On three joints of a robot arm, a reducer's wave generator slides onto the motor's 14 mm keyed shaft and has to be held there endways. Design what goes under the end screw.

Datum: the shaft's end face. The generator's hub stands 0.5 proud of it, is 26 across, and has a keyway 5 wide, whose floor lies 9.2 from the axis. The shaft has an M5 thread; its cap screw has an 8.5 mm head and is tightened to about 5 kN. That clamp load is the worst it sees. It runs in grease at up to 3,750 rpm, inside a closed reducer. We need 300 a year.

It must span the gap between an 8.5 mm screw head and a 14 mm bore without dishing. A disc 22 mm across covers the keyway, whose corners lie 9.5 from the axis, with 1.5 mm to spare and stays inside the hub's edge.

The thickness follows from bending. The head's rim pushes at radius 4.25 and the hub carries at 7, so each side of the ring takes 5,000 x 2.75 / 2π = 2,190 N mm. With a 5.5 mm hole the section is 8.25 wide. At 2.5 thick it sees 255 MPa on average across that width; at 2 it would be 398. The stress rises toward the hole, and at its edge reaches 6 x 2,190 / (2.5² x 2.75 x ln(11 / 2.75)) = 550 MPa.

Either steel yields a little at that edge, so the choice rests on the moment at which the whole section gives way: yield x 8.25 x 2.5² / 4. Mild steel, at about 235 MPa, gives way at 3,030 N mm, only 1.4 times the load. C45, at about 340, bears 4,380, twice the load, and holds.

All its edges run straight through, so it is laser-cut from sheet, tumbled to take off the burr that would otherwise shed into the grease, and blackened.

The part in FreeCAD (millimetres):

```python
"""Large end washer. z = 0 lies on the hub, 0.5 beyond the shaft's end face, and +z points to the screw's head."""

import FreeCAD as App
import Part
from FreeCAD import Vector

CLEAR = {3: 3.4, 4: 4.5, 5: 5.5, 6: 6.6, 8: 9, 10: 11}

end_screw = 5
washer = (22, 2.5)  # diameter, thickness

bore_d = CLEAR[end_screw]
d, length = washer

bush = Part.makeCylinder(d / 2, length)
bore = Part.makeCylinder(bore_d / 2, length + 2, Vector(0, 0, -1))

result = bush.cut(bore)
Part.show(result)
```
